A soil probe hangs on a long tube and is pushed into the ground. This part joins the two. Measure up from the probe's top face.

- Tube: 15 outside, 9 bore, its end threaded M15x1 over 16 mm.
- Probe: a 15 mm bore, 13 deep, open at the top; its top face is flat from 16 to 20.6 mm in diameter.
- A loose union nut pulls the joint together without turning either side. Its shoulder comes down to 4 mm above the face, with an 18.8 bore above and 21 below.
- A cable plug just under 10 mm thick must pass through.
- Push 10 kN; pull up to 12.3 kN if the probe sticks.
- Groundwater must stay out, down to 30 m.
- It follows a 25.2 mm hole and is drawn back up through soil.
- 4 a year.

All features are round and on one axis, so this is a turned piece, in 304 because it lives in groundwater.

A spigot, 14.95 in diameter and 11 long, centres it in the probe. Its O-ring groove is 12.6 at the root, which squeezes a 1.5 mm cord by 20% in the 15 bore. Above it a collar, 20.7 across and 4 high, sits on the probe's face: 10 kN on some 130 mm² is 76 MPa.

The neck is 18.6, to pass the nut, and the part ends 44 up with a short taper for the way back through soil. The M15x1 thread is 16 long and goes on with sealant. Round it 1.8 mm of wall remains, 95 mm², so a 12.3 kN pull gives 129 MPa. A 10.2 bore lets the plug through.

The weak spot is the ledge under the nut: 12.3 kN on 59 mm² is 209 MPa, right at the yield of 304. A full pull on a stuck probe may mark it.

CAD program (FreeCAD, mm):

```python
"""Rod adapter. It screws on the threaded tube with sealant; z = 0 is the underside of the collar, which the union nut draws onto the probe's top face."""

import FreeCAD as App
import Part
from FreeCAD import Vector

ROD_D = 15
ADAPTER_L = 44
ROD_THREAD = 14
ADAPTER_SEAL = -5.5
SPIGOT_D = 15
SPIGOT_L = 11
COLLAR_H = 4
NECK_D = 18.6
PLUG_D = 10


def section(corners):
    """The half section (radius, z) of a round piece."""
    points = [Vector(x, 0, z) for x, z in corners]
    return Part.Face(Part.makePolygon(points + points[:1]))


def seal_groove(r, root, z, width):
    return [(r, z - width / 2), (root, z - width / 2), (root, z + width / 2), (r, z + width / 2)]


r, bore, thread = SPIGOT_D / 2 - 0.025, PLUG_D / 2 + 0.1, ADAPTER_L - ROD_THREAD - 2
outside = [(r - 0.5, -SPIGOT_L), (r, 0.5 - SPIGOT_L), *seal_groove(r, 6.3, ADAPTER_SEAL, 2), (r, 0), (10.35, 0), (10.35, COLLAR_H), (NECK_D / 2, COLLAR_H), (NECK_D / 2, ADAPTER_L - 2), (8.3, ADAPTER_L)]
inside = [(ROD_D / 2, ADAPTER_L), (ROD_D / 2, thread), (7, thread), (7, thread - 3), (bore, thread - 3), (bore, -SPIGOT_L)]
part = section(outside + inside).revolve(Vector(0, 0, 0), Vector(0, 0, 1), 360)

result = Part.makeSolid(part)
Part.show(result)
```
